- Upper bearing for the pinion of a quarter-turn air actuator. Heights are from the axis of the actuator's cylinder, which the pinion crosses.
- Housing: a 30 mm bore in anodised aluminium, ending at a shoulder at 46.5 mm with a 22.4 mm hole beyond. The cylinder cuts into the bore, so its wall backs the bush only from about 34.4 mm up on the loaded sides.
- Pinion journal: 21.94 mm, nickel-plated steel, pushed up through the bush at assembly with an O-ring, 23.2 mm outside, already in its groove.
- Below it a stop cam turns with the pinion; its top face is at 27.5 mm. The cam must not climb off its spline, which is 9 mm high.
- The bush goes in through the cylinder.
- Load: 2.7 kN sideways when the cam hits its stop; a quarter turn, 20 times a day, greased.
- 5,000 a year.

Slow quarter turns under grease suit a plain plastic bearing. Acetal slides well on nickel and turns cleanly from bar: one chucking for bore and outside, then a facing cut. At this size that needs no tooling.

The bush fills the height between shoulder and cam, from 27.8 to 46.5 mm. The 0.3 mm left over the cam lets it turn freely but keeps it on its spline, so no separate retainer is needed.

Only the top 12 mm is backed by the housing, so I count only that for the load: 2,700 N / (22 mm x 12.1 mm) = 10 MPa, which greased acetal bears at this duty.

The outside is 29.92 mm, an easy slide into the 30 mm bore, with a chamfer at the top. The bore is 22.06 mm, 0.12 mm over the journal. Its lower mouth opens by 1 mm a side over 2 mm, to 24 mm, to guide in the pinion and its 23.2 mm O-ring.

The part in CadQuery (millimetres):

```python
"""Top bush."""

import cadquery as cq

JOURNAL_D = 22
BUSH_D = 30
BUSH_TOP = 46.5
END_PLAY = 0.3
CAM_Z = 18.5
CAM_T = 9

BUSH_FOOT = CAM_Z + CAM_T + END_PLAY
BUSH_OUTLINE = [(JOURNAL_D / 2 + 0.03, BUSH_FOOT + 2), (JOURNAL_D / 2 + 1, BUSH_FOOT), (BUSH_D / 2 - 0.04, BUSH_FOOT),
                (BUSH_D / 2 - 0.04, BUSH_TOP - 0.5), (BUSH_D / 2 - 0.5, BUSH_TOP), (JOURNAL_D / 2 + 0.03, BUSH_TOP)]

# (radius, length) points, turned about Z
result = cq.Workplane("XZ").polyline(BUSH_OUTLINE).close().revolve(360, (0, 0, 0), (0, 1, 0))
```
